Design the right-hand end of a boiling-water bath, through which its heaters and sensors enter. It closes a folded trough of 0.8 mm stainless sheet, 130 mm wide and 121.2 mm high, to which it must join without leaking. Measured from the trough's outside lower front corner, four M14 heater glands sit at 15 mm height and 13, 53, 77 and 117 mm from the front; their collars and sealing washers are 20 mm across. An M8 temperature probe enters at 73 mm from the front and 75 mm up, and an M8 capillary gland at 65 mm and 30 mm up. The outer face carries three M4 weld studs: one for the bath's protective earth at 42 mm and 90 mm up, and two for the cover over the heaters' terminals at 25 and 105 mm, both 56 mm up. The water reaches 108 mm and boils. One is used per instrument, 100 a year.

Six fittings must seal on this end, and each squeezes a flat washer, so the end is a plain flat plate with no fold or rib near a hole. It is 316 in the trough's own 0.8 mm gauge, which lets the weld melt both edges evenly.

Its outline is the trough's full outside section, 130 × 121.2 mm, so it lies over the cut edges and is TIG welded from outside. The laser cuts outline and holes in one go, which keeps the paired glands of each heater at their 40 mm spacing.

Holes are 14.2 mm for the M14 glands and 8.2 mm for the M8 fittings. The studs are separate pieces, welded to the face, and need no holes. The small clearance leaves a seat 2.9 mm wide under a 20 mm washer. Between the two heaters the glands are 24 mm apart, so their collars clear each other by 4 mm. The plate is passivated after welding.

The model, in FreeCAD:

```python
"""Bath heater end.

Drawn where it sits in the instrument, x to the right, y to the rear and z up: the trough's outside lower front corner,
from which the brief measures, is at (884, 10, 105) on this end.
"""

import FreeCAD as App
import Part
from FreeCAD import Vector

RIGHT = Vector(1, 0, 0)
BOTH = (-1, 1)
SEAL_GAP = 1.2
GREEN_Z = 221
WET_T = 4
WET_Z = GREEN_Z + WET_T
BATH_X = (594, 884)
BATH_Y = (10, 140)
BATH_Z = 105
BATH_T = 0.8
RIM_Z = WET_Z + SEAL_GAP
HEATER_Y = (43, 107)
HEATER_Z = 120
HEATER_LEGS = 40
PROBE_AT = (83, 180)
CAPILLARY_AT = (75, 135)


def bore(points, d, depth):
    return [Part.makeCylinder(d / 2, depth, Vector(BATH_X[1], y, z), RIGHT) for y, z in points]


HEATER_GLANDS = [(y + s * HEATER_LEGS / 2, HEATER_Z) for y in HEATER_Y for s in BOTH]

end = Part.makeBox(BATH_T, BATH_Y[1] - BATH_Y[0], RIM_Z - BATH_Z, Vector(BATH_X[1], BATH_Y[0], BATH_Z))
end = end.cut(bore(HEATER_GLANDS, 14.2, BATH_T))
end = end.cut(bore([PROBE_AT, CAPILLARY_AT], 8.2, BATH_T))

result = end
Part.show(result)
```
